Two round steel tubes tie the end frames of a robot cell together. Each tube end needs a closure that a screw can pull against the frame.

- The tube is 120 mm outside and 112 mm inside; its end is cut square.
- One M12 screw comes through the frame on the tube's centreline and reaches 15 mm past the tube's end face.
- The screw is tightened to 20 kN. The closure must take this itself and press on the frame's face, level with the tube's end.
- It stays in the tube for good and is painted with it.
- Indoor machine hall.
- 120 a year.

The screw's 15 mm reach decides the thickness. I use a plain S235 disc, 15 mm thick, with an M12 thread right through its centre, so the whole reach of the screw is engaged. The thread's shear stress is about 20,000 / (π × 12 × 15 × 0.8) = 44 MPa, which mild steel carries.

The disc is 111 mm across, 1 mm under the tube's 112 mm bore. With only 0.2 mm all round it could jam, because the tube's bore and a laser-cut edge in 15 mm plate can each stray by more than that; 0.5 mm all round still centres the disc well enough for welding. The tubes are measured before the discs are cut, and if their smallest bore isn't 112 mm, the diameter is set 1 mm under what it is. S235 welds readily to the tube. Set level with the tube's end, the disc bears on the frame's face, so the weld doesn't carry the clamping force.

The outline is laser-cut from plate, then drilled, tapped and chamfered. With a square edge, a bead at the tube's end would stand proud and hold the disc off the frame, and grinding it level would leave little weld. So the edge on the frame's side has a 3 mm x 45° chamfer; the weld fills it and is ground level with the tube's end.

CAD program (CadQuery, mm):

```python
"""Tube disc."""

import cadquery as cq

TUBE_D = 120
TUBE_WALL = 4
DISC_T = 15
DISC_PLAY = 0.5  # all round in the nominal bore; the tubes are measured before the discs are cut
WELD_GROOVE = 3  # chamfer on the frame's side, filled by the weld and ground level

disc = (
    cq.Workplane("XY")
    .circle(TUBE_D / 2 - TUBE_WALL - DISC_PLAY)
    .extrude(DISC_T)
    .faces(">Z")
    .edges()
    .chamfer(WELD_GROOVE)
    .faces(">Z")
    .workplane()
    .hole(12)  # a thread, plain at its major diameter
)

result = disc
```
